- Job: lower half of a quadcopter's load-bearing body, bonded to an upper half in the plane of the four arm axes. Aluminium strips, 12 mm wide and 0.6 mm thick, are bonded inside across the seam, from arm to arm.
- Datum: body centre, at the height of those axes; y toward the tail.
- Arms: four, on the diagonals. A fitting with a 42.5 mm round seat is bonded into each, its shoulder 322 mm out. From below come two M3 screws at 309 mm, 45 degrees off straight down, and a 2.5 mm pin at 308 mm.
- Floor: 52 mm down, with a flat plate of 214 mm bonded inside. M4 bolts pass at (±85, ±53) for the landing gear and (±55, ±22) for the payload, 12 mm sockets at (±14, -86), 6.35 mm antenna jacks at (±38, 84).
- Tail: 12 mm button at (-43, 172), 20 mm down.
- Room: leads inside reach 155 mm out; propeller wash begins at 232 mm.
- Loads: 59 N of lift at 600 mm on each arm; up to 800 N upward at each gear bolt, spread by a 1.5 mm plate of 224 mm bonded under the floor and backed by a rib inside, beside each bolt.
- Light rain. 150 a year.

The shell must turn four bending arms into one stiff body at little weight. I draw it from 0.6 mm 5052, which needs no lay-up. The H32 temper specified is too hard for this: so thin, it stretches only about 5%, while the section is 208 mm long over a radius of 182 mm, 14% more, and the corners beside the stubs keep the sheet from flowing in. It must be ordered soft, as 5052-O, before any is drawn, and annealed again part-way down if those corners thin. The split at the arm axes makes every section widest at its edge, so the punch leaves in one stroke.

The floor is flat over 214 mm to bed the inner plate. Radii of 100 and then 42 mm lead up to a body about 363 mm across, clear of the leads inside and the propeller wash outside. The stubs taper from 35 mm radius where they leave the body to 22 mm at the end, and blend in with 18 mm, which spares the sheet a sharp corner. Closed by the upper half, a stub sees 59 N x 304 mm = 18 N m where it reaches 22 mm: about 20 MPa, a third of the 65 MPa at which soft 5052 yields.

All holes are drilled in a jig after trimming, so that drawing can't shift them. A 3 mm hole in the floor drains it.

CAD program (FreeCAD, mm):

```python
"""Lower shell."""

import math
import FreeCAD as App
import Part
from FreeCAD import Vector

ARM_HEIGHT = 391
GLUE = 0.1
CLEAR = {2: 2.4, 2.5: 2.9, 3: 3.4, 4: 4.5}
DOME_TOP, DEPTH = 123, 52
DOME_R, SHOULDER_R, BILGE_R, BELLY_CURVE_R = 206, 52, 42, 100  # the section's four tangent arcs, from the crown down
DOME_Z = DOME_TOP - DOME_R
BODY_R = math.sqrt((DOME_R - SHOULDER_R) ** 2 - DOME_Z**2) + SHOULDER_R
BILGE_AT = BODY_R - BILGE_R
FLOOR_R = BILGE_AT - math.sqrt((BELLY_CURVE_R - BILGE_R) ** 2 - (BELLY_CURVE_R - DEPTH) ** 2)
WALL = 0.6
RIM_Z = 49
STUB_END, STUB_R = 322, 22
STUB = ((140, 36), (240, 33), (296, STUB_R))  # distance from the middle, radius
STUB_BENDS = (200, 60)
BLEND_R = 18
SEAM = 0.15
THIN_T = 1.5
BELLY_Z = -DEPTH - THIN_T
PAYLOAD_NUTS = [(x, y) for x in (-55, 55) for y in (-22, 22)]  # payload face: 4 x M4 on 110 x 44
OUTLET_AT, SIGNAL_AT, OUTLET_D = (-14, -86), (14, -86), 12  # the payload's supply and its signals
BUTTON_BEARING = 14
BUTTON_DIP = 28
BUTTON_D = 12
VENT_AT, VENT_D = (0, 86), 3  # drains the floor and lets the barometer breathe
ANTENNA_X = 38
ANTENNA_Y = 84
SMA_HOLE = 6.5
COUPLING_AT = 335
KEY_D = 2.5
KEY_AT = 27
STUB_SCREW_AT = 309
RADIAL_SCREW_ANGLES = (45, 135, 225, 315)
SKID_X = 328
FOAM_D = 26
TEE_Y = 89
TEE_NECK = 16
LEG_LEAN, LEG_SPLAY, LEG_BEND, LEG_R, LEG_TOP = 6, 12, 40, 310, 58
SPIGOT_DROP = 14
STUD_X = 85
ORIGIN, X_AXIS, Y_AXIS, Z_AXIS = Vector(0, 0, 0), Vector(1, 0, 0), Vector(0, 1, 0), Vector(0, 0, 1)


def sin(angle):
    return math.sin(math.radians(angle))


def cos(angle):
    return math.cos(math.radians(angle))


def move(x, y, z):
    return App.Placement(Vector(x, y, z), App.Rotation())


def turn(axis, angle):
    return App.Placement(ORIGIN, App.Rotation(axis, angle))


def spoke(along, radius, angle=0):
    """A frame beside the z axis, its own z pointing out."""
    return turn(Z_AXIS, angle) * move(radius, 0, along) * turn(Y_AXIS, 90)


def radial(along, radius):
    return [spoke(along, radius, angle) for angle in RADIAL_SCREW_ANGLES]


def arc_about(centre, start, end):
    """The short arc from start to end."""
    middle = (start + end) * 0.5 - centre
    middle.normalize()
    return Part.Arc(start, centre + middle * (start - centre).Length, end)


def bend(before, corner, after, radius):
    """The arc that rounds a corner, and its two ends."""
    u, v = before - corner, after - corner
    u.normalize()
    v.normalize()
    half = u.getAngle(v) / 2
    start, end = corner + u * (radius / math.tan(half)), corner + v * (radius / math.tan(half))
    inward = u + v
    inward.normalize()
    return Part.Arc(start, corner + inward * (radius / math.sin(half) - radius), end), start, end


def leg_axis(sx, sy):
    return (move(sx * SKID_X, sy * TEE_Y, SKID_Z) * turn(Y_AXIS, -sx * LEG_SPLAY)
            * turn(X_AXIS, sy * LEG_LEAN) * turn(Z_AXIS, 90 - 90 * sx))


def leg_place(sx, sy):
    return leg_axis(sx, sy) * move(0, 0, TEE_NECK)


SKID_Z = FOAM_D / 2
LEG_REACH, LEG_CLIMB = LEG_R * (1 - cos(LEG_BEND)) + LEG_TOP * sin(LEG_BEND), LEG_R * sin(LEG_BEND) + LEG_TOP * cos(LEG_BEND)
LEG_FOOT = (ARM_HEIGHT + BELLY_Z - SPIGOT_DROP - SKID_Z + LEG_REACH * sin(LEG_SPLAY)) / (cos(LEG_LEAN) * cos(LEG_SPLAY)) - LEG_CLIMB - TEE_NECK
LEG_HEAD = move(-LEG_REACH, 0, LEG_FOOT + LEG_CLIMB) * turn(Y_AXIS, 180 - LEG_BEND)  # its upper end; z points down the tube
BRIDGE_Y = (leg_place(1, 1) * LEG_HEAD).Base.y
QUARTERS = [(sx, sy) for sx in (1, -1) for sy in (-1, 1)]
GEAR_BOLTS = [(sx * STUD_X, sy * BRIDGE_Y) for sx, sy in QUARTERS]
SHELL = turn(Z_AXIS, 45)  # the shells are drawn with their stubs on x and y
COUPLING = move(COUPLING_AT, 0, 0) * turn(Y_AXIS, 90)
BUTTON = turn(Z_AXIS, BUTTON_BEARING) * move(0, BILGE_AT, 0) * turn(X_AXIS, -90 - BUTTON_DIP) * move(0, 0, BILGE_R)
STUB_HOLES = [turn(Z_AXIS, 90 * k) * COUPLING * place for k in range(4) for place in radial(STUB_SCREW_AT - COUPLING_AT, STUB_R)]
ANTENNA_HOLES = [(side * ANTENNA_X, ANTENNA_Y) for side in (1, -1)]
KEY_HOLES = [turn(Z_AXIS, 90 * k) * COUPLING * spoke(-KEY_AT, STUB_R) for k in range(4)]
FLOOR_HOLES = ([(at, CLEAR[4]) for at in GEAR_BOLTS + PAYLOAD_NUTS] + [(at, SMA_HOLE) for at in ANTENNA_HOLES]
               + [(at, OUTLET_D + 2 * GLUE) for at in (OUTLET_AT, SIGNAL_AT)] + [(VENT_AT, VENT_D)])
LOWER_HOLES = ([(place, CLEAR[3]) for place in STUB_HOLES if place.Base.z < 0]
               + [(place, KEY_D + 0.05) for place in KEY_HOLES]
               + [(SHELL.inverse() * BUTTON, BUTTON_D + 2 * GLUE)]
               + [(SHELL.inverse() * move(x, y, -DEPTH), d) for (x, y), d in FLOOR_HOLES])


def hull_outline(inset):
    """Half of the body's section: rim, the foot of the dome, shoulder, bilge, belly and floor."""
    top, low = RIM_Z - inset, inset - DEPTH
    k, j = (DOME_R - inset) / (DOME_R - SHOULDER_R), (BELLY_CURVE_R - inset) / (BELLY_CURVE_R - BILGE_R)
    rim = Vector(math.sqrt((DOME_R - inset) ** 2 - (top - DOME_Z) ** 2), 0, top)
    shoulder, waist = Vector((BODY_R - SHOULDER_R) * k, 0, DOME_Z * (1 - k)), Vector(BODY_R - inset, 0, 0)
    bilge = Vector(FLOOR_R + (BILGE_AT - FLOOR_R) * j, 0, (BELLY_CURVE_R - DEPTH) * (1 - j))
    floor = Vector(FLOOR_R, 0, low)
    bottom, crown = Vector(0, 0, low), Vector(0, 0, top)
    curves = [
        arc_about(Vector(0, 0, DOME_Z), rim, shoulder),
        arc_about(Vector(BODY_R - SHOULDER_R, 0, 0), shoulder, waist),
        arc_about(Vector(BILGE_AT, 0, 0), waist, bilge),
        arc_about(Vector(FLOOR_R, 0, BELLY_CURVE_R - DEPTH), bilge, floor),
        Part.LineSegment(floor, bottom),
        Part.LineSegment(bottom, crown),
        Part.LineSegment(crown, rim),
    ]
    return Part.Face(Part.Wire([curve.toShape() for curve in curves]))


def stub_outline(inset, end):
    root, knee, neck = [Vector(x, r - inset, 0) for x, r in STUB]
    tip = Vector(end, STUB_R - inset, 0)
    axis_start, axis_end = Vector(STUB[0][0], 0, 0), Vector(end, 0, 0)
    knee_arc, knee_start, knee_end = bend(root, knee, neck, STUB_BENDS[0] - inset)
    neck_arc, neck_start, neck_end = bend(knee, neck, tip, STUB_BENDS[1] + inset)
    curves = [
        Part.LineSegment(axis_start, root),
        Part.LineSegment(root, knee_start),
        knee_arc,
        Part.LineSegment(knee_end, neck_start),
        neck_arc,
        Part.LineSegment(neck_end, tip),
        Part.LineSegment(tip, axis_end),
        Part.LineSegment(axis_end, axis_start),
    ]
    return Part.Face(Part.Wire([curve.toShape() for curve in curves]))


def hull(inset, end):
    """The body with its four stubs as one solid, so far inside the skin."""
    stub = stub_outline(inset, end).revolve(ORIGIN, X_AXIS, 360)
    # the revolved seam lies between the stubs, clear of the blends
    body = hull_outline(inset).rotated(ORIGIN, Z_AXIS, 45).revolve(ORIGIN, Z_AXIS, 360)
    body = body.multiFuse([stub.rotated(ORIGIN, Z_AXIS, 90 * k) for k in range(4)])
    joints = [e for e in body.Edges if not e.Degenerated and isinstance(e.Curve, Part.BSplineCurve)]
    return body.makeFillet(BLEND_R + inset, joints)


def skin():
    return hull(0, STUB_END - GLUE).cut(hull(WALL, STUB_END + 10))


# two bonded halves
size = 2 * STUB_END + 40
below = Part.makeBox(size, size, 2 * DEPTH, Vector(-size / 2, -size / 2, -2 * DEPTH - SEAM / 2))
shell = skin().common(below)
holes = [Part.makeCylinder(d / 2, 6 * WALL, Vector(0, 0, -3 * WALL)).transformed(place.toMatrix()) for place, d in LOWER_HOLES]
shell = shell.cut(holes)

result = shell
Part.show(result)
```
